We need the core of a 5 kVA, 230 V, 50 Hz isolation transformer as two equal halves that close into a ring. The primary has 200 turns. No soft start is allowed, so the core must run at about half of saturation, and must keep under 0.1 T when the mains drops out. Paper shims, 0.1 mm thick, go between the halves; two steel bands, 16 mm wide, draw them together round the rim.

Windings and insulation add 13 mm on the rim and on each face, and 17.7 mm in the eye. The wound ring and its clamp must fit 113 mm between mount and cover. Fan leads pass 192 mm from its axis on both sides. Mount and lifting inserts inside the eye need 97 mm clear. The wound ring may weigh 44 kg and sees 10 g in transport. With two halves in each unit, that makes 4000 a year.

Flux sets the section. A ring of 310 mm outside, 160 mm bore and 67 mm height has 75 × 67 mm, of which about 96% is steel: 4824 mm². At 200 turns that gives 230 / (4.44 × 50 × 200 × 0.004824) = 1.07 T, about half of saturation.

Wound, it is 336 mm across and 93 mm thick, inside both limits, with 124.6 mm clear in the eye.

The material is grain-oriented strip, 0.27 mm, coiled so that the flux follows the grain all round. It is annealed, bonded and cut in two, and the cut faces are ground. Each half stops 0.05 mm short of the middle plane, which leaves room for the shim.

Those two gaps empty the core. At a coercive field of 20 A/m over 738 mm of path, 1.26e-6 × 20 × 738 / 0.2 leaves 0.09 T. The price is a magnetising current of about 0.6 A. One half weighs about 13.6 kg.

The part in CadQuery (millimetres):

```python
"""Core. One of its two halves."""

import cadquery as cq

CORE_OD = 310
CORE_ID = 160
CORE_H = 67
CORE_GAP = 0.1  # at each of its two cuts; the gaps leave it under 0.1 T of remanence


def across(y):
    """The plane at y, sketched in x and z; it faces -y, so the half kept below it lies at +y."""
    return cq.Workplane("XZ", origin=(0, y, 0))


y = CORE_GAP / 2

core = (
    cq.Workplane("XY")
    .circle(CORE_OD / 2)
    .circle(CORE_ID / 2)
    .extrude(CORE_H / 2, both=True)
    .copyWorkplane(across(y))
    .split(keepBottom=True)
)

result = core
```
